Inside a steel terminal box, 147 × 397 mm clear, this panel carries the electrics. A gusset 16 mm square, for the lid's screw, fills each corner of the box's mouth. From the box's centre, four M6 screws go down into posts under the box, at x −55 and 50, y ±150 mm. A circuit board needs M3 supports at x −51 and 49, y −15, 47, 109 and 171, and at (−1, 4); a terminal strip at (±48, −105); an earth bar at (−46, −155) and (42, −155). All sit 12 mm above the box's floor, on which the panel lies. The box's earth stud stands at (30, −179), with a ring terminal whose wire leaves toward −x. The panel must itself be earthed through the bar. The car vibrates a little; 12 are needed a year.

A flat sheet does it: 2 mm S235, cut by laser, 130 × 360 mm with 6 mm corners. That leaves 8.5 mm to the box's walls at the sides and 18.5 mm at the ends, and 2.5 mm at each end to the gussets, so the panel drops in with its supports already fitted.

Four 6.6 mm holes take the box's screws. Two of them lie under the circuit board, whose 10 mm of clearance above the panel is ample for a low screw head; the panel therefore goes in before the board.

Thirteen holes of 4.2 mm take pressed-in M3 standoffs. They are drilled, because a press fit wants a rounder hole than the laser leaves.

A notch in the lower edge, 70 mm long and about 13 mm deep, clears the earth stud, its nut and the wire toward −x. Zinc plating instead of paint keeps the metal conducting, so the earth bar's screws bond the panel.

The model, in CadQuery:

```python
"""Mounting plate."""

import cadquery as cq

LANE_X = 100  # GIRDER_POST_U is measured from here
RIM_POST_X, GIRDER_POST_U = 610, 405
BOX_X = 560
BOX_Y = -225
BOX_POSTS = [(x, BOX_Y + dy) for x in (LANE_X + GIRDER_POST_U, RIM_POST_X) for dy in (-150, 150)]
PANEL_W = 130
PANEL_L = 360
PANEL_T = 2
STANDOFF_D = 4.2
BOARD_X = 559
BOARD_Y = -140
BOARD_SPOTS = [(x, y) for x in (-50, 50) for y in (-100, -38, 24, 86)] + [(0, -81)]
POWER_STRIP = (104, 20, 16)
POWER_STRIP_Y = -330
EARTH_BAR = (96, 8, 10)
EARTH_BAR_X = 558
EARTH_BAR_Y = -380
BOX_STUD = (590, -404)
STUD_NOTCH = (70, 24)
CLEAR = {3: 3.4, 4: 4.5, 5: 5.5, 6: 6.6, 8: 9, 10: 11, 12: 13.5, 14: 15.5, 16: 16.5}
SIDES = (-1, 1)  # toward -x and toward +x

STRIP_SPOTS, BAR_SPOTS = ([(way * (size[0] / 2 - 4), 0) for way in SIDES] for size in (POWER_STRIP, EARTH_BAR))
STANDOFFS = [(cx + x, cy + y) for cx, cy, spots in ((BOARD_X, BOARD_Y, BOARD_SPOTS), (BOX_X, POWER_STRIP_Y, STRIP_SPOTS), (EARTH_BAR_X, EARTH_BAR_Y, BAR_SPOTS)) for x, y in spots]
holes = [(x - BOX_X, y - BOX_Y) for x, y in BOX_POSTS]
slots = [(BOX_STUD[0] + (STUD_NOTCH[1] - STUD_NOTCH[0]) / 2 - BOX_X, BOX_STUD[1] - BOX_Y)]
bores = [(x - BOX_X, y - BOX_Y) for x, y in STANDOFFS]

result = (
    cq.Workplane("XY")
    .box(PANEL_W, PANEL_L, PANEL_T, centered=(True, True, False))
    .edges("|Z")
    .fillet(6)
    .faces(">Z")
    .workplane(origin=(0, 0, 0))
    .pushPoints(holes)
    .hole(CLEAR[6])
    .pushPoints(slots)
    .slot2D(*STUD_NOTCH)
    .cutThruAll()
    .pushPoints(bores)
    .hole(STANDOFF_D)
)
```
